- Fixed contact of one pole in a 60 A, 480 V switch; a copper blade swings into it from above.
- Datum: top face of the flat copper bar that carries the jaw, on the blade's mid-plane.
- The blade is 2.5 mm thick and 16 mm wide. Home, its lower edge is 13 mm above the bar.
- The bar has two 3.2 mm holes on the mid-plane, 7 mm apart along the blade.
- Insulating walls stand 11 mm to each side of the mid-plane; steel plates begin 34 mm above the bar.
- The jaw carries 60 A continuously, grips the blade from both sides, and must guide it in if it arrives slightly off centre.
- Arcs strike near the lips. Dry air, contact grease. 4,500 a year.

A contact that is also its own spring saves parts, so the jaw is a U of phosphor bronze strip, 16 x 0.8 mm, silver plated. It is laser cut, formed on a multi-slide and riveted to the bar by its base. Two legs give 25.6 mm², or 2.3 A/mm².

The legs lean in to a throat about 24 mm above the bar, so the blade enters some 10 mm past it. Above the throat the lips flare to about 8 mm and catch a blade that is off centre. At 29 mm high they stay clear of the plates.

The throat is drawn 1.85 mm wide. The 2.5 mm blade spreads each leg by 0.33 mm; at about 16 N/mm that is only 5 N. Forming therefore sets each leg 1.5 degrees further in, 0.6 mm at the throat, which brings the grip to about 15 N a side. Bends have an inside radius of twice the thickness.

The model, in CadQuery:

```python
"""Jaw. Its throat is narrower than the blade is thick"""

import math

import cadquery as cq

LEAF = 0.8
SMALL_RIVET = 3
RIVET_PLAY = 0.2
CONTACT_W = 16
RIVET_PITCH = 7
JAW_H = 24
JAW_GAP = 2


def beside(line, d):
    """The line moved to its left by d, with sharp corners."""
    normals = []
    for (x0, y0), (x1, y1) in zip(line, line[1:]):
        length = math.hypot(x1 - x0, y1 - y0)
        normals.append(((y0 - y1) / length, (x1 - x0) / length))
    points = []
    for (x, y), (ax, ay), (bx, by) in zip(line, normals[:1] + normals, normals + normals[-1:]):
        k = d / (1 + ax * bx + ay * by)
        points.append((x + k * (ax + bx), y + k * (ay + by)))
    return points


def bends(body, points):
    """The edges along X that pass through points of the YZ plane."""
    return body.edges("|X").filter(
        lambda e: any(math.hypot(e.Center().y - y, e.Center().z - z) < 0.01 for y, z in points)
    )


def rivet_pair(x, y=0):
    return [(x - RIVET_PITCH / 2, y), (x + RIVET_PITCH / 2, y)]


half = [(6, LEAF / 2), ((JAW_GAP + LEAF) / 2 - 0.2, JAW_H), (4.5, JAW_H + 5)]
radius = 2 * LEAF
t = LEAF

line = [(-x, z) for x, z in reversed(half)] + half
left = beside(line, t / 2)
right = beside(line, -t / 2)

# The strip turns right at the lips and left at the floor
inside = [right[1], left[2], left[3], right[4]]
outside = [left[1], right[2], right[3], left[4]]

clip = cq.Workplane("YZ").polyline(left + right[::-1]).close().extrude(CONTACT_W / 2, both=True)
clip = bends(clip, inside).fillet(radius)
clip = bends(clip, outside).fillet(radius + t)

rivets = (
    cq.Workplane("XY")
    .pushPoints(rivet_pair(0))
    .circle((SMALL_RIVET + RIVET_PLAY) / 2)
    .extrude(2 * t, both=True)
)

result = clip.cut(rivets)
```
